Under the deck of a garden robot car, this part stores 250 ml of water for a small suction pump and must not flood the deck when overfilled; 12 are made a year. From the deck's centre (x right, y rear, z up from its underside), M3 screws come down at (-52, -38), (36, -17) and (-8, 38), a filler bush with a 20 mm body and 24 mm flange seats 5.5 mm up inside a 25 mm deck hole at (22, -30), and an M5 hose barb seals on a forward face at x -26, y -44, z -33. The room is 72 mm to either side, 45 mm to front and rear and 42 mm down, and at y -34 the part also carries ten thin leads past its left side, between x -58 and -69, and an aerial lead at x 46.5, all within 8 mm of the deck.

A closed box with a filler neck, screw bosses, an outlet and lead hooks would be several joined pieces in sheet. Sintered PA12 makes it in one, without tooling for twelve a year. The loose powder leaves through the filler, and epoxy paint shuts the pores.

The body is 100 × 88 × 39 mm with 1.6 mm walls. A flat overflow shaft, 74 × 4 mm inside, runs from roof to floor, with a window 70 mm long and 2.5 mm high in each long side, just under the roof. It vents the tank, drops excess to the ground and braces the floor. A tap at 6 l/min brings 100 ml/s. A round standpipe of 9 mm bore with two openings of 7 × 3.5 mm would pass only 0.6 × 49 mm² × 0.62 m/s = 18 ml/s when water stands at the filler's mouth, 20 mm above their middle, and the rest would flood the deck. The shaft's windows pass 0.6 × 350 mm² × 0.62 m/s = 130 ml/s, and its 296 mm² carry that off at 0.44 m/s, which water gains in 10 mm of fall. The bush's 17.5 mm bore takes about 13 mm of head at 100 ml/s, which a stream that drops 50 mm into the mouth brings with it. A hose or a tap turned full on can still flood the deck, so the tank is filled at 6 l/min at most. Up to the windows' sills the box holds 96.8 × 84.8 × 33.3 mm = 273 ml, and 252 ml once shaft and bosses are taken off. That is on level ground: on a side slope of 10° the windows' lower end lies 35 mm × tan 10° = 6.2 mm below their middle, and about 6.2 mm × 76 cm² = 47 ml of a full tank runs out to the ground.

Bosses give the three screws and the barb depth for metal inserts. The hooks stop 2.5 mm short of the deck, so leads slip in from the side.

The model, in CadQuery:

```python
"""Tank. Holds 250 ml; its top, which lies against the deck, is z = 0."""

import cadquery as cq

DECK_UNDER = 57
TANK_X, TANK_W, TANK_L, TANK_H, TANK_WALL, TANK_CORNER = -8, 100, 88, 39, 1.6, 6
OVERFLOW_SHAFT, OVERFLOW_WINDOW = (74, 4), (70, 2.5)  # vents the tank, and lets what is poured in too much run out under the car, up to 130 ml/s
TANK_BOSS_IN, TANK_BOSS_D, TANK_SIDE_BOSS_Y, INSERT_D, INSERT_L = 6, 9, -17, 4, 4
OUTLET_X = -26
OUTLET_Z = 24
OUTLET_BOSS_W = 12
OUTLET_BOSS_L = 10
OUTLET_INSERT_D = 6
HOOK_Y, HOOK_L, HOOK_W, HOOK_H, HOOK_GAP = -34, 8, 11, 8, 2.5  # the hooks that carry the leads under the deck
FILLER_AT = 22, -30
FILLER_NECK_D = 24
FILLER_NECK_H = 5.5
BUSH_D = 20
BUSH_PLAY = 0.4
TANK_BOSS_X, TANK_BOSS_Y = TANK_W / 2 - TANK_BOSS_IN, TANK_L / 2 - TANK_BOSS_IN
TANK_SCREWS = [(TANK_X - TANK_BOSS_X, -TANK_BOSS_Y), (TANK_X + TANK_BOSS_X, TANK_SIDE_BOSS_Y), (TANK_X, TANK_BOSS_Y)]  # clear of the circuit boards on top of the deck and of the filler's hole
EDGE = 0.5  # added to the screw bosses' radius

tank = (
    cq.Workplane("XY", origin=(TANK_X, 0, 0))
    .rect(TANK_W, TANK_L)
    .extrude(-TANK_H)
    .edges("|Z")
    .fillet(TANK_CORNER)
    .faces("<Z")
    .edges()
    .fillet(2)
)
under_top = cq.Workplane("XY", origin=(TANK_X, 0, -TANK_WALL))
cavity = (
    under_top.rect(TANK_W - 2 * TANK_WALL, TANK_L - 2 * TANK_WALL)
    .extrude(2 * TANK_WALL - TANK_H)
    .edges("|Z")
    .fillet(TANK_CORNER - TANK_WALL)
)
tank = tank.cut(cavity)

# the overflow shaft, which also stays the floor
shaft = (
    cq.Workplane("XY", origin=(TANK_X, 0, 0))
    .rect(OVERFLOW_SHAFT[0] + 2 * TANK_WALL, OVERFLOW_SHAFT[1] + 2 * TANK_WALL)
    .extrude(-TANK_H)
)
tank = (
    tank.union(shaft)
    .cut(under_top.rect(*OVERFLOW_SHAFT).extrude(-TANK_H))
    .cut(under_top.rect(OVERFLOW_WINDOW[0], 4 * OVERFLOW_SHAFT[1]).extrude(-OVERFLOW_WINDOW[1]))  # a window in each long side
)

screws = cq.Workplane("XY").pushPoints(TANK_SCREWS)
tank = tank.union(screws.circle(TANK_BOSS_D / 2 + EDGE).extrude(-2 * INSERT_L))
tank = tank.cut(screws.circle(INSERT_D / 2).extrude(-(INSERT_L + 2)))

wall, lip = TANK_W / 2, TANK_W / 2 + HOOK_W
hook = (
    cq.Workplane("XZ", origin=(TANK_X, HOOK_Y, 0))
    .polyline([
        (wall, -HOOK_H - TANK_WALL),
        (lip + TANK_WALL, -HOOK_H - TANK_WALL),
        (lip + TANK_WALL, -HOOK_GAP),
        (lip, -HOOK_GAP),
        (lip, -HOOK_H),
        (wall, -HOOK_H),
    ])
    .close()
    .extrude(HOOK_L / 2, both=True)
)
tank = tank.union(hook).union(hook.mirror("YZ", (TANK_X, 0, 0)))

filler = cq.Workplane("XY", origin=(*FILLER_AT, 0))
tank = tank.union(filler.circle(FILLER_NECK_D / 2).extrude(FILLER_NECK_H))
tank = tank.cut(filler.circle((BUSH_D + BUSH_PLAY) / 2).extrude(FILLER_NECK_H, both=True))

outlet = cq.Workplane("XZ", origin=(OUTLET_X, -TANK_L / 2, 0))
tank = tank.union(
    outlet.moveTo(0, OUTLET_BOSS_W / 2 - TANK_H)
    .rect(OUTLET_BOSS_W, OUTLET_BOSS_W)
    .extrude(-OUTLET_BOSS_L)
)
tank = tank.cut(
    outlet.moveTo(0, OUTLET_Z - DECK_UNDER)
    .circle(OUTLET_INSERT_D / 2)
    .extrude(-OUTLET_BOSS_L)
)

result = tank
```
